The boom of a welding station is taken off its column for transport. This part is the boom's half of the joint between them. All positions are from the axis of the cable way up the column, y negative toward the boom's tip.

- Boom above: box 360 wide, with its side walls' outer faces at x = ±180
- Column head below: 360 wide, from y = −464 to 220, with a mating plate that can take threads
- Tipping moment 7 kN m about the joint's front edge
- Twist of 8 kN m about the vertical when the arm hits its end stop
- A hose of 32 and cables of 22 and 14 pass up the cable way through an opening of 160
- Screws must be reachable from outside with the boom in place
- 60 a year, used indoors

The screws have to sit outside the box, so the flange is wider than the boom: 472 x 780 mm, from y = −490 to 290. It is 20 mm S235 plate, plasma cut, then drilled in a jig so that any boom fits any column.

Ten 18 mm holes for M16 stand in two rows at x = ±207, 175 apart. An M16 head then clears the boom's wall by 15 mm. The pitch leaves room for gussets between the screws.

If only the rear pair held against tipping, it would carry 7 kN m / 0.74 m = 9.5 kN, about 5 kN a screw. The twist puts about 3 kN of shear on a corner screw. Both are small for M16; the wide pattern is for stiffness.

The 160 hole for hose and cables is on the cable way's axis, 100 mm behind the flange's middle. The corners are rounded at 15 mm and the edges broken. The flange is painted with the boom, with the bores, the underside and the screws' seats masked: paint under a clamped face creeps, and with a grip of only 20 mm that would slacken the screws.

CAD program (build123d, mm):

```python
"""Boom flange."""

from collections import namedtuple
from build123d import *

EDGE = 0.5  # chamfer on turned edges
EDGE_BREAK = 0.3
PITCH = {3: 0.5, 4: 0.7, 5: 0.8, 6: 1, 8: 1.25, 10: 1.5, 12: 1.75, 16: 2, 18: 1, 20: 2.5}  # ISO 261
TAP_DRILL = {3: 2.5, 4: 3.3, 5: 4.2, 6: 5, 8: 6.8, 10: 8.5, 12: 10.2, 16: 14, 18: 17, 20: 17.5}
CLEAR = {3: 3.4, 4: 4.5, 5: 5.5, 6: 6.6, 8: 9, 10: 11, 12: 13.5, 16: 18, 20: 22}  # ISO 273, medium; M16 is 0.5 wider
Holes = namedtuple("Holes", "name way level at d depth kind sink", defaults=("through", None))  # kind: through, blind, reamed, reamed through, tapped, tapped through
Turned = namedtuple("Turned", "outside inside")  # steps (diameter, from z, to z); a cone has two diameters


def direction(way):
    return Vector(*(float(way[0] + "1") * (axis == way[1]) for axis in "XYZ"))


def point(way, level, at=(0, 0)):
    return Vector(*at[:"XYZ".index(way[1])], level, *at["XYZ".index(way[1]):])


def facing(way, level, at=(0, 0)):
    """The place on a face, with z out of it and x along the face's first coordinate."""
    return Location(Plane(point(way, level, at), x_dir=point(way, 0, (1, 0)), z_dir=direction(way)))


def rounded_outline(points):
    """A sketch through points (u, v) or (u, v, corner radius)."""
    with BuildSketch() as shape:
        with BuildLine():
            Polyline(*(p[:2] for p in points), close=True)
        make_face()
        for u, v, *radius in points:
            if radius:
                fillet(shape.vertices().sort_by_distance((u, v, 0))[0], radius[0])
    face = shape.sketch.face()
    return face if face.normal_at().Z > 0 else -face


def cutter(steps):
    """A body of revolution with steps (diameter, from z, to z)."""
    return Solid.revolve(half_section(Turned(steps, None), 0), 360, Axis.Z)


def drilled_depth(holes):
    return holes.depth + 2 * PITCH[holes.d] * (holes.kind == "tapped") if "tapped" in holes.kind else holes.depth


def drill(*patterns):
    """Takes hole patterns out of the piece being built."""
    cuts = []
    for holes in patterns:
        sink, mouth = holes.sink or (0, 0)
        steps = [(TAP_DRILL.get(holes.d), -drilled_depth(holes), -holes.depth), (holes.d, -holes.depth, -mouth), (sink, -mouth, 0)]
        hole = cutter([step for step in steps if step[1] < step[2]])
        cuts += [facing(holes.way, holes.level, at) * hole for at in holes.at]
    if cuts:
        add(cuts, mode=Mode.SUBTRACT)


def contour(steps, inside=False, edge=EDGE):
    """Points (radius, z) along the steps of a turned piece, with every outer corner chamfered."""
    side, points = -1 if inside else 1, []
    sizes = [d if isinstance(d, tuple) else (d, d) for d, _, _ in steps]
    for k, ((first, last), (_, start, end)) in enumerate(zip(sizes, steps)):
        before = side * (first - sizes[k - 1][1]) > 2 * edge if k else True
        after = side * (last - sizes[k + 1][0]) > 2 * edge if k + 1 < len(steps) else True
        points += [(first / 2 - side * edge, start), (first / 2, start + edge)] if before and first and edge else [(first / 2, start)]
        points += [(last / 2, end - edge), (last / 2 - side * edge, end)] if after and last and edge else [(last / 2, end)]
    return [p for k, p in enumerate(points) if not k or p != points[k - 1]]


def half_section(shape, edge=EDGE):
    inside = shape.inside or [(0, shape.outside[0][1], shape.outside[-1][2])]
    return Face(Wire.make_polygon([(r, 0, z) for r, z in contour(shape.outside, edge=edge) + contour(inside, True, edge)[::-1]]))


def oblong(u, v, radius=None):
    return [(a, b, radius) if radius else (a, b) for a, b in ((u[0], v[0]), (u[1], v[0]), (u[1], v[1]), (u[0], v[1]))]


FLANGE_T = 20
CABLE_WAY = 160
FLANGE_W = 460
FLANGE_Y = (-490, 290)
FLANGE_BOLT = 16
FLANGE_BOLTS = [(x, FLANGE_Y[0] + 40 + 175 * k) for x in (-207, 207) for k in range(5)]
BOOM_FLANGE_HOLES = Holes("bolts", "+Z", FLANGE_T, FLANGE_BOLTS, CLEAR[FLANGE_BOLT], FLANGE_T)
outline = oblong((-FLANGE_W / 2 - 6, FLANGE_W / 2 + 6), FLANGE_Y, 15)
thick = FLANGE_T
openings = [((0, 0), CABLE_WAY)]
drilled = [BOOM_FLANGE_HOLES]
broken = True

with BuildPart() as plate:
    with BuildSketch():
        add(rounded_outline(outline))
        for at, d in openings:
            with Locations(at):
                Circle(d / 2, mode=Mode.SUBTRACT)
    extrude(amount=thick)
    if broken:
        chamfer(plate.faces().filter_by(Plane.XY).edges(), EDGE_BREAK)
    drill(*drilled)

result = plate.part
```
